We need the adjusting screw that squares a wafer under a microscope. Its tip pushes a 4 mm steel pin that sits 21 mm from the wafer support's turning axis. The pin moves 3 mm each way from its middle position, and a spring presses it back on the screw with 12 to 22 N. One turn should give between 1 and 2 degrees.

Measured from the pin's middle position, along the screw:

- An aluminium block from 5 to 24 mm will be tapped to suit your thread.
- An arm from 70 to 78 mm has a 6.1 mm clearance hole that steadies the screw.
- Beyond the arm comes a knob, 18 mm long with a 6 mm bore, fixed by an M4 set screw 4 mm from its inner end. It must never touch the arm.

The screw is turned by fingertips many times a day. One per machine, 40 a year.

The pitch comes first. At a 21 mm radius an ordinary M6 x 1 gives 2.7° a turn, which is too coarse. M6 x 0.5 gives 0.5/21 rad, or 1.4°.

I turn the screw from free-cutting brass, which takes a clean fine thread and runs in aluminium without galling. The load is only about 20 N, so strength does not matter.

The thread is 26 mm long. The block holds 19 mm of it and the tip travels 6 mm, so the block's thread stays filled at both ends of travel. A relief 2 mm wide ends the thread, and a plain 6 mm shank runs on through the arm.

The last 17 mm is 5.95 mm in diameter, to slip into the knob, with a milled flat under the set screw so that a burr cannot jam the bore. The total length of 97 mm puts the knob 4 mm outside the arm at mid-travel, and still 1 mm clear when fully screwed in.

The part in CadQuery (millimetres):

```python
"""Theta screw, with z from its tip toward the knob. At mid-travel the tip is 2 mm from the pin's middle, so add 2 to z for the brief's measures."""

import cadquery as cq

THETA_L = 97
THETA_THREAD = 26


def turned(*outline):
    """A piece revolved about z from (diameter, z) points."""
    return (
        cq.Workplane("XZ")
        .polyline([(d / 2, z) for d, z in outline])
        .close()
        .revolve(360, (0, 0, 0), (0, 1, 0))
    )


end, run = THETA_L, THETA_THREAD
screw = turned((0, 0), (5, 0), (6, 0.5), (6, run), (5.2, run), (5.2, run + 2), (6, run + 2), (6, end - 18), (5.95, end - 17), (5.95, end - 0.5), (5, end), (0, end))

# flat for the knob's set screw
flat = cq.Workplane("XY").box(1.5, 6, 5, centered=False).translate((2.5, -3, end - 15.5))
screw = screw.cut(flat)

result = screw
```
